Each end of a pool robot has two roller halves in line, and they turn independently on one fixed shaft. Design that shaft.

Measure x from the robot's centre, in mm. A thin blade with an 8.2 eye supports the shaft at x = 0. At each end a moulded side plate has a round socket, 8.06 across, from x = 184.5 to 191.5. Behind its floor is a 3 mm wall with a 4.5 hole for a screw from outside. The shaft should tie both plates together.

The roller halves have plain plastic bores, 8.2 to 8.3 at their narrowest. They bear at x = 2 to 20 and at x = 168 to 171. Speed is 49 rpm, with pool water as the only lubricant. If the robot is set down hard on one roller, that roller takes 200 N, about 124 N of it at the inner bearing. Chlorine and salt. Two per robot, 40,000 a year.

A plain 8 mm bar, 383 mm long, fills the distance between the socket floors. It runs straight through the blade's eye, so nothing needs turning. Bright 316 bar is smooth enough for plastic bores and resists salt. It is sawn to length, drilled, tapped and passivated.

Both rollers bear close to a support, so the bar hardly bends. With 124 N at 11 mm from the blade the moment is about 1,400 N mm. On a section modulus of 50 mm³ that is 28 MPa, far below the steel's yield.

Each end has an M4 thread 10 mm deep in a 12 mm hole. A screw through the side plate pulls the plate against the bar's end, so the bar also sets the distance between the plates. Edges are chamfered 0.3 mm to enter the sockets and bores.

The model, in CadQuery:

```python
"""Axle, drawn along z, which is the brief's x; z = 0 is the robot's centre."""

import cadquery as cq

AXLE_D = 8
AXLE_X = 191.5
AXLE_TAP, AXLE_DRILL = 10, 12


def across(half):
    """Points mirrored about their second coordinate."""
    return [*half, *((p[0], -p[1]) for p in reversed(half) if p[1])]


def turned(profile):
    """A profile of (radius, z) revolved about z."""
    return cq.Workplane("XZ").polyline(profile).close().revolve(360, (0, 0, 0), (0, 1, 0))


r, end = AXLE_D / 2, AXLE_X
half = [
    (0, end - AXLE_DRILL - 1),
    (1.65, end - AXLE_DRILL),
    (1.65, end - AXLE_TAP),
    (2, end - AXLE_TAP),
    (2, end - 0.2),
    (2.2, end),
    (r - 0.3, end),
    (r, end - 0.3),
]
axle = turned(across(half))

result = axle
```
